Two hardened levers of a pair of pliers lie on each other and turn through 7.5° about this pin.

- Datum: the middle of the 6.35 mm stack. The front lever is above it, the rear lever below.
- Each lever has a 3.5 mm hole with a 90° countersink, 5 mm across at its outer face.
- The lap faces are 11 mm across and stepped: parts of the rear lever reach 0.5 mm above the datum.
- The pin is fixed in the front lever, which is then ground and chrome plated with the pin in place. The rear lever goes on afterwards and must turn freely.
- Both ends finish flush.
- The tips, 80.5 mm from the pin, may stand at most 0.5 mm out of line sideways.
- Shear between the levers in a rare hard squeeze, 200 N on each handle 83 mm from the pin: 407 N with the work at the tips, 2275 N at worst, with the work at the roots of the jaws, 8 mm from the pin.
- Damp hands; the joint is oiled.
- One per tool, 30,000 a year.

The rear end has to be closed after plating, so it can't rely on a coating. That settles the material: stainless 430, which resists rust and is soft enough to be cold headed and then spun into the countersink.

Load sets the thickness. Annealed 430 yields in shear at about 140 MPa. The levers' 3.5 mm holes would take a 3.4 mm shank, and with the work at the roots of the jaws that would see 2275/9.1 = 250 MPa: a hard squeeze there would bend it and might shear it off. So the shank is 5 mm thick, which brings the stress down to 2275/19.6 = 116 MPa, and to 407/19.6 = 21 MPa with the work at the tips. The levers' designer is asked to open the holes in both levers to 5.1 mm, and their countersinks to 6.6 mm across. The pin is drawn to suit. In the front lever a 5.2 mm seat is 0.1 mm tight in the hole and holds the pin through grinding. The full seat begins 0.9 mm above the datum, with a 0.4 mm lead below it, so no tight metal reaches the rear lever's raised faces.

The shank leaves the rear lever 0.1 mm of play. The tail's cone leaves 0.02 mm of end play. Tilting over the rim of the lap, 5.5 mm from the axis, the tips move 0.02/5.5 × 80.5 = 0.3 mm to either side. The front head fills its countersink completely, so it can be ground as one surface with the lever.

The part in CadQuery (millimetres):

```python
"""Rivet. As set: the tail lies flush in the rear lever's countersink."""

import cadquery as cq

thick = 6.35
lap_step = 0.5
# The bore is the hole that both levers need for a 5 mm shank
bore, sink, interference, shank_play, tail_play, seat_lead = 5.1, 0.75, 0.1, 0.1, 0.02, 0.4


def rivet_profile(tail):
    """Half section: the given tail, the shank that runs up to the rear lap's top, the tight seat, and the head that fills its countersink."""
    shank_r, seat_r, head_r, face = (bore - shank_play) / 2, (bore + interference) / 2, bore / 2 + sink, thick / 2
    return [
        *tail,
        (shank_r, lap_step),
        (seat_r, lap_step + seat_lead),
        (seat_r, face - (head_r - seat_r)),
        (head_r, face),
        (0, face),
    ]


shank_r, tail_r, face = (bore - shank_play) / 2, bore / 2 + sink - tail_play, -thick / 2
spun = [(0, face), (tail_r, face), (shank_r, face + tail_r - shank_r)]

result = (
    cq.Workplane("XZ")
    .polyline(rivet_profile(spun))
    .close()
    .revolve(360, (0, 0, 0), (0, 1, 0))
)
```
